A lift truck's carriage has two upright sides that guide a scissor reach. The datum is the scissor's upper pivot.

1. The pivot's boss passes through the side with a 44 mm spigot.
2. Below it a crowned roller, 62 across and 25 wide, runs straight up and down between 697 and 325 below the pivot.
3. With the load fully out, the roller presses rearward with 23 kN at the upper end of its run. It must not dent its track over 900,000 cycles.
4. Mast rollers are carried on stubs 60 behind the pivot, 75 and 615 below it, each placed by a 16 mm spigot.
5. A back plate joins at 102 to 122 behind.
6. Stay within 100 ahead of the pivot and 755 below it. From 25 below the pivot to 60 above it, stay within 40 ahead: with the reach folded, the head's pivot pin, 30 across and 70 ahead, ends 2 inside the side's plane, and the head's sheet cover crosses that plane 53 above the pivot, from 44 ahead.
7. Quantity: 200 a year.

The roller's pressure picks the material. Spread over 22 mm of tread, 23 kN gives a contact pressure of about 0.418 × √(23,000 × 206,000 / (22 × 31)) = 1,100 MPa, and the crown raises it. S355 starts to yield under a roller near 600 MPa, so the whole side is wear steel of 450 HB, 25 mm thick to match the roller.

The track is a closed slot 62.2 mm wide, which leaves the roller 0.2 mm of play. Behind it stand 91 mm of plate, where the roller presses. Ahead, 17 mm is enough to close the slot.

The outline and holes are plasma-cut and drilled. Steel this hard can crack beside a weld, so it is preheated before welding into the carriage. Welding also pulls the plate, so the track is ground afterwards and masked from the coating. A rounded window lies between slot and pivot.

CAD program (FreeCAD, mm):

```python
"""Carriage side. X points ahead and Y up; the scissor's upper pivot lies at (850, 830)."""

import math
import FreeCAD as App
import Part
from FreeCAD import Vector

INNER_X = 790
CARRIAGE_ROLLER_Z = (215, 755)
STUB_SPIGOT = (16, 6)
TRACK_T = 25
CARRIAGE_REAR = 728
CARRIAGE_TOP = 1000
ARM_L = 700
REAR_PIVOT_X, FRONT_PIVOT_X, PIVOT_Z, REACH = 850, 920, 830, 550
FOLDED, SPREAD = (math.degrees(math.asin((FRONT_PIVOT_X - REAR_PIVOT_X + out) / ARM_L)) for out in (0, REACH))
TRACK_LOW, TRACK_HIGH = (PIVOT_Z - ARM_L * math.cos(math.radians(a)) for a in (FOLDED, SPREAD))
BOSS_SPIGOT = 44
TRACK_D = 62
SLOT_W = TRACK_D + 0.2
SLOT_L = TRACK_HIGH - TRACK_LOW + 6
SLOT_Z = (TRACK_LOW + TRACK_HIGH) / 2


def outline(*points):
    wire = Part.makePolygon([Vector(x, y, 0) for x, y in points + points[:1]])
    return Part.Face(wire).extrude(Vector(0, 0, TRACK_T))


def patch(x0, x1, y0, y1, r):
    box = Part.makeBox(x1 - x0, y1 - y0, TRACK_T, Vector(x0, y0, 0))
    return round_off(box, r, (x0, y0), (x1, y0), (x1, y1), (x0, y1))


def holes(d, *places):
    return [Part.makeCylinder(d / 2, TRACK_T, Vector(x, y, 0)) for x, y in places]


def round_off(solid, r, *corners):
    middles = [Vector(x, y, TRACK_T / 2) for x, y in corners]
    edges = [e for e in solid.Edges if any(e.CenterOfMass.distanceToPoint(m) < 0.01 for m in middles)]
    return solid.makeFillet(r, edges)


def track_slot(x):
    r = SLOT_W / 2
    low, high = SLOT_Z - SLOT_L / 2, SLOT_Z + SLOT_L / 2
    a, b = Vector(x - r, low, 0), Vector(x + r, low, 0)
    c, d = Vector(x + r, high, 0), Vector(x - r, high, 0)
    wire = Part.Wire([
        Part.Arc(a, Vector(x, low - r, 0), b).toShape(),
        Part.LineSegment(b, c).toShape(),
        Part.Arc(c, Vector(x, high + r, 0), d).toShape(),
        Part.LineSegment(d, a).toShape(),
    ])
    return Part.Face(wire).extrude(Vector(0, 0, TRACK_T))


corners = [(CARRIAGE_REAR, 150), (800, 85), (898, 85), (898, 560), (890, 600), (890, 880), (800, CARRIAGE_TOP),
           (CARRIAGE_REAR, CARRIAGE_TOP)]
part = outline(*corners)
part = round_off(part, 25, corners[1], corners[2], corners[5])
part = part.cut(track_slot(REAR_PIVOT_X))
part = part.cut(holes(BOSS_SPIGOT, (REAR_PIVOT_X, PIVOT_Z)))
part = part.cut(patch(770, 850, 585, 695, 38))
part = part.cut(holes(STUB_SPIGOT[0], *((INNER_X, z) for z in CARRIAGE_ROLLER_Z)))

result = part
Part.show(result)
```
